Please design the left wall of a box-shaped lifting beam. The right wall is its opposite hand.

The shoulder pivot is the origin, x runs forward. Pivot sleeves of 48 mm cross the beam at x = 0 and x = 1,250. A 25 mm pin crosses at x = -240, 8 mm up, and is pulled down with 18.1 kN, shared by both walls. Top and bottom plates, 6 mm thick, close the box from x = -165 forward. The load also twists the beam with 3 kN m.

Both pivots sit between bracket cheeks with bearing spigots 124 mm apart. Within 160 mm of each pivot, the brackets sweep past the beam through 40 degrees either way. Behind the shoulder, the beam's tail moves between cheeks 136 mm apart. Between the two pivots' zones there is room to be wider. The beam works indoors. 60 a year of this hand.

Twist asks for a wide box, and the brackets ask for a narrow one. So the wall is joggled: 50 mm from the centre line at both ends and 80 in the middle. Each 30 mm step takes 65 mm of length and begins or ends at least 195 mm from a pivot, clear of the sweeping cheeks.

It is 6 mm S355, cut by laser and bent to a 14 mm inside radius. The wall is 100 mm high and grows to 120 at the tail, where no plates help it. There, 75 mm from the pin, half the pull gives 9,050 x 75/12,950 = 52 MPa.

The sleeve holes are 48.4 mm, so the sleeves slip in for welding. The pin's hole is reamed after welding, in line with the other wall's. Both walls come from one blank apart from that hole, which lies 8 mm off the middle.

CAD program (OpenSCAD, mm):

```openscad
// Beam side.

$fn = 180;

BEAM_L = 1250;
TAIL_L = 240;
TAIL_RISE = 8;  // the tail pin stands above the beam's line, which evens the balance over the stroke
SLEEVE_D = 48;
PIN_D = 25;
PILOT_PLAY = 0.4;
BEAM_H = 100;
BEAM_END_Y = 50;
BEAM_MID_Y = 80;
TAIL_R = 60;
BEAM_T = 6;
BEAM_BEND = 14;
BEAM_KNEES = [240, 305, 990, 1055];

function unit(v) = v / norm(v);
function reverse(list) = [for (i = [len(list) - 1 : -1 : 0]) list[i]];

// Points of an arc of radius r about centre c, in n steps.
function arc(c, r, from, sweep, n) =
    [for (i = [0 : n]) c + r * [cos(from + sweep * i / n), sin(from + sweep * i / n)]];

// The corner p between its neighbours a and b, rounded to radius r.
function rounded(a, p, b, r) =
    let (
        u = unit(a - p),
        v = unit(b - p),
        half = acos(u * v) / 2,
        c = p + unit(u + v) * r / sin(half),
        first = p + u * r / tan(half) - c,
        sweep = 180 - 2 * half
    )
    arc(c, r, atan2(first[1], first[0]), cross(u, v) < 0 ? sweep : -sweep, ceil($fn * sweep / 360));

// A flat shape through corners [x, y, radius]; radius 0 leaves a corner sharp.
module outline(corners) {
    n = len(corners);
    xy = [for (c = corners) [c[0], c[1]]];
    polygon([
        for (i = [0 : n - 1])
            each corners[i][2] > 0
                ? rounded(xy[(i + n - 1) % n], xy[i], xy[(i + 1) % n], corners[i][2])
                : [xy[i]]
    ]);
}

// A side of the beam in plan, inset from its outer face.
function beam_line(inset, start, end) =
    let (
        shift = inset * tan(atan2(BEAM_MID_Y - BEAM_END_Y, BEAM_KNEES[1] - BEAM_KNEES[0]) / 2),
        narrow = BEAM_END_Y - inset,
        wide = BEAM_MID_Y - inset,
        hollow = BEAM_BEND + inset,
        round_ = BEAM_BEND + BEAM_T - inset
    )
    [
        [start, narrow, 0],
        [BEAM_KNEES[0] + shift, narrow, hollow],
        [BEAM_KNEES[1] + shift, wide, round_],
        [BEAM_KNEES[2] - shift, wide, round_],
        [BEAM_KNEES[3] - shift, narrow, hollow],
        [end, narrow, 0]
    ];

// The side plate's outline, for that distance between its pivots.
module beam_elevation(length, rise) {
    difference() {
        polygon(concat(
            [[0, BEAM_H / 2]],
            arc([length, 0], BEAM_H / 2, 90, -180, $fn / 2),
            [[0, -BEAM_H / 2]],
            arc([-TAIL_L, 0], TAIL_R, -90, -180, $fn / 2)
        ));
        for (x = [0, length])
            translate([x, 0]) circle(d = SLEEVE_D + PILOT_PLAY);
        translate([-TAIL_L, rise]) circle(d = PIN_D);
    }
}

start = -TAIL_L - 2 * TAIL_R;
end = BEAM_L + BEAM_H;

intersection() {
    linear_extrude(2 * BEAM_H, center = true)
        outline(concat(beam_line(0, start, end), reverse(beam_line(BEAM_T, start, end))));
    rotate([90, 0, 0])
        linear_extrude(4 * BEAM_MID_Y, center = true)
            beam_elevation(BEAM_L, TAIL_RISE);
}
```
